This piece is a PDU's outlet face and floor, and carries everything else; 4,000 a year, indoors, earthed. Case 443.7 wide, 88.3 high, 112 deep; a cover's 1 mm top and back close it; end plates' flanges reach 9.5 inward. Datum: face, bottom middle.

Face (x,z): C13 shells 25.4x33.2, radius 4, 7.8 keys right, x -162.5 to 2.75 by 33.05, z 25.65/62.65. C19 28.8x36.6, radius 5, (41.5/77.1,22.95/65.35). Breakers 32.2x19.2 (122.2/180.3,74), screws 3.5, ±21.1, z 54.7/74. Display 20x16.2 (128.6,25). Jacks 17.3x16.5 (170.2,32), 17.2x13.6 (168.4,11.8). Button 10.5 (149.5,25). Lamps 3 (120.6/128.6/136.6,38). Reset 1.8 (110.2,9.8). Standoffs 4.2 (105/185.5,39), (148/184,11). Bushing double-D 30, 24.5 in x (-196.5,44.15). Tenons 4x1 (-121.45/77.1,44.15). M3: earth (-196.5,79), ends (±215.9,8.95/31.35/56.95/79.35).

Floor (x,y): M3 (±215.9,36/86.8), cover (-175/-15/145,104), top likewise y=11. Standoffs 4.2 (-45/75,43/93). Studs 4 (-172,91), (-105,45/93); 3 (±215.9,61.4).

Plugs 60 N, cord 100 N.

Floor, face and a 17 mm top lip are one sheet with two bends, so the loaded face has an unbroken edge above and below. I use 1.0 mm galvanised steel: its zinc protects the earth points that are masked from the powder coat. At 4,000 a year the many cut-outs suit a turret punch, and the brake does the rest.

The face stops at 87.3 to leave room for the cover's top. The lip ends 10 mm short of each side, with reliefs, so that the 9.5 mm end flanges pass.

Clearance follows the neighbour: 0.2 all round for the outlets, 0.3 for breakers and display, and 0.5 for jacks, button and lamps, which come on a board and add its errors. The openings nearest the bends are the C19 cut-outs, 4.45 from the floor's outer face, and the breaker windows, 3.4 from the lip's.

The M3 holes in face and floor are countersunk, all but the earth screw's. That one and the three in the lip have tapped collars, 2.1 deep, for four turns of thread where plain sheet gives two.

CAD program (CadQuery, mm):

```python
"""Chassis."""

from math import radians, tan
import cadquery as cq

WIDTH, HEIGHT, DEPTH = 443.7, 88.3, 112
END, MID = WIDTH / 2, HEIGHT / 2
SHEET, BEND_R = 1, 0.8
TOP = HEIGHT - SHEET
FLANGE = 9.5
TOP_LIP = 17
LIP_END = END - FLANGE - 0.5
RELIEF, RELIEF_DEPTH = SHEET, SHEET + BEND_R + 0.5
END_GAPS = [(-END - RELIEF, -LIP_END), (LIP_END, END + RELIEF)]  # in the lips
COLLAR_H = 1.1
EDGE_X = 215.9
EDGE_ZS = (-35.2, -12.8, 12.8, 35.2)
END_YS = (36, 86.8)
LIP_XS, TOP_LIP_Y, BOTTOM_LIP_Y = (-175, -15, 145), 11, DEPTH - 8
EARTH_SCREW_AT = (-196.5, 79)
STANDOFF_D = 4.2
CASE_SCREW = dict(d=3, head=5, cone=90, hole=3.6)
BREAKER_SCREW_HOLE = 3.8
C13 = dict(shell=(25.4, 33.2, 4, 7.8), xs=[-162.5 + 33.05 * i for i in range(6)], row=18.5)
C19 = dict(shell=(28.8, 36.6, 5), xs=[41.5, 77.1], row=21.2)
CUTOUT_PLAY = 0.2
TENON_XS, TENON_W, TENON_PLAY = (C13["xs"][1] + 8, C19["xs"][-1]), 4, 0.1
BREAKER_XS, POLE_ZS, BREAKER_HOLES = (122.2, 180.3), (74, 54.7), 42.2
BEZEL = (32.2, 19.2)
WINDOW_AT = (128.6, 25)
WINDOW = (20, 16.2)
LAMPS_AT, LAMP_D = [(WINDOW_AT[0] + 8 * i, 38) for i in (-1, 0, 1)], 3
BUTTON_AT = (149.5, 25)
BUTTON_D = 10.5
RESET_AT, RESET_D = (110.2, 9.8), 1.8
PANEL_PLAY = 0.3
BOARD_PLAY = 0.5
RJ45 = dict(at=(169.7, 32), body=(17.3, 16.5), body_x=0.5)
RJ12 = dict(at=(168.4, 11.8), body=(17.2, 13.6), body_x=0)
DISPLAY_BOARD_HOLES = [(105, 39), (148, 11), (185.5, 39), (184, 11)]
METER_BOARD_HOLES = [(x, y) for x in (-45, 75) for y in (43, 93)]
GLAND_AT = (-196.5, MID)
GLAND_HOLE = (30, 24.5)
BLOCK_AT = (-105, 69)
BLOCK_HOLES = (-24, 24)
STUD_AT = (-172, 91)
STUD_D = 4
BOND_Y = sum(END_YS) / 2
BOND_D = 3
EDGE_SCREWS = [(side * EDGE_X, MID + z) for side in (-1, 1) for z in EDGE_ZS]
END_SCREWS = [(side * EDGE_X, y) for side in (-1, 1) for y in END_YS]
FLOOR_SCREWS = END_SCREWS + [(x, BOTTOM_LIP_Y) for x in LIP_XS]
BLOCK_STUDS = [(BLOCK_AT[0], BLOCK_AT[1] + y) for y in BLOCK_HOLES]
BOND_STUDS = [(side * EDGE_X, BOND_Y) for side in (1, -1)]
BREAKER_SCREWS = [(x + side * BREAKER_HOLES / 2, z) for x in BREAKER_XS for side in (-1, 1) for z in POLE_ZS]
PANEL_WINDOWS = [(at, (w + 2 * play, h + 2 * play)) for at, (w, h), play in
                 [*[((x, POLE_ZS[0]), BEZEL, PANEL_PLAY) for x in BREAKER_XS], (WINDOW_AT, WINDOW, PANEL_PLAY),
                  *[((kind["at"][0] + kind["body_x"], kind["at"][1]), kind["body"], BOARD_PLAY) for kind in (RJ45, RJ12)]]]
TENON_SLOTS, TENON_SLOT = [(x, MID) for x in TENON_XS], (TENON_W + 2 * TENON_PLAY, SHEET + 2 * TENON_PLAY)
PANEL_HOLES = {BUTTON_D + 2 * BOARD_PLAY: [BUTTON_AT], LAMP_D + 2 * BOARD_PLAY: LAMPS_AT, BREAKER_SCREW_HOLE: BREAKER_SCREWS, RESET_D: [RESET_AT], STANDOFF_D: DISPLAY_BOARD_HOLES}
FLOOR_HOLES = {STANDOFF_D: METER_BOARD_HOLES, STUD_D: [STUD_AT, *BLOCK_STUDS], BOND_D: BOND_STUDS}


def outlet_places(kind):
    return [(x, MID + side * kind["row"]) for side in (1, -1) for x in kind["xs"]]


def outlet_cutout(shape, grow=0):
    """An outlet outline through the sheet, grown all round."""
    r = shape[2] + grow
    block = cq.Workplane("XZ").rect(shape[0] + 2 * grow, shape[1] + 2 * grow).extrude(-SHEET)
    if len(shape) == 3:
        return block.edges("|Y").fillet(r)
    key = shape[3] + 2 * grow * tan(radians(22.5)) / 2 ** 0.5
    return (
        block.edges("|Y and >X").chamfer(key)
        .edges("|Y and (not <X)").fillet(r / 2)
        .edges("|Y and <X").fillet(r)
    )


def double_d(at, d, flats):
    plane = cq.Workplane("XZ", origin=(at[0], 0, at[1]))
    return plane.circle(d / 2).extrude(-SHEET).intersect(plane.rect(flats, d).extrude(-SHEET))


def tapped_collars(body, plane, seats):
    depth = SHEET + COLLAR_H
    collars = plane.pushPoints(seats).circle((CASE_SCREW["d"] + SHEET) / 2).extrude(-depth)
    holes = plane.pushPoints(seats).circle(CASE_SCREW["d"] / 2).extrude(-depth)
    return body.union(collars).cut(holes)


def notch_lip(body, lip):
    """Stops a lip short of the end plates; there, beyond a relief, the wall runs on flat to the lip's level."""
    for x0, x1 in END_GAPS:
        gap = cq.Workplane("XY").box(x1 - x0, lip, RELIEF_DEPTH, centered=False)
        wall = cq.Workplane("XY").box(x1 - x0 - 2 * RELIEF, SHEET, RELIEF_DEPTH, centered=False)
        body = body.cut(gap.translate((x0, 0, TOP - RELIEF_DEPTH)))
        body = body.union(wall.translate((x0 + RELIEF, 0, TOP - RELIEF_DEPTH)))
    return body


chassis = (
    cq.Workplane("YZ", origin=(-END, 0, 0))
    .polyline([
        (DEPTH, 0), (0, 0), (0, TOP), (TOP_LIP, TOP),
        (TOP_LIP, TOP - SHEET), (SHEET, TOP - SHEET), (SHEET, SHEET), (DEPTH, SHEET),
    ])
    .close()
    .extrude(WIDTH)
    .edges(cq.selectors.BoxSelector((-1, SHEET / 2, 0), (1, 3 * SHEET / 2, TOP))).fillet(BEND_R)
    .edges("|X and <Y").fillet(BEND_R + SHEET)
)
chassis = notch_lip(chassis, TOP_LIP)

panel = cq.Workplane("XZ")
for kind in (C13, C19):
    cutout = outlet_cutout(kind["shell"], CUTOUT_PLAY)
    for x, z in outlet_places(kind):
        chassis = chassis.cut(cutout.translate((x, 0, z)))
for at, size in PANEL_WINDOWS:
    chassis = chassis.cut(panel.pushPoints([at]).rect(*size).extrude(-SHEET))
chassis = chassis.cut(panel.pushPoints(TENON_SLOTS).rect(*TENON_SLOT).extrude(-SHEET))
chassis = chassis.cut(double_d(GLAND_AT, *GLAND_HOLE))
for d, places in PANEL_HOLES.items():
    chassis = chassis.cut(panel.pushPoints(places).circle(d / 2).extrude(-SHEET))

for d, places in FLOOR_HOLES.items():
    chassis = chassis.cut(cq.Workplane("XY").pushPoints(places).circle(d / 2).extrude(SHEET))

# The underside faces down, so its y runs backwards
underside = cq.Workplane(cq.Plane(origin=(0, 0, 0), xDir=(1, 0, 0), normal=(0, 0, -1)))
for plane, seats in ((panel, EDGE_SCREWS), (underside, [(x, -y) for x, y in FLOOR_SCREWS])):
    chassis = (
        chassis.copyWorkplane(plane)
        .pushPoints(seats)
        .cskHole(CASE_SCREW["hole"], CASE_SCREW["head"], CASE_SCREW["cone"], depth=SHEET)
    )

chassis = tapped_collars(chassis, panel, [EARTH_SCREW_AT])
chassis = tapped_collars(chassis, cq.Workplane("XY", origin=(0, 0, TOP)), [(x, TOP_LIP_Y) for x in LIP_XS])

result = chassis
```
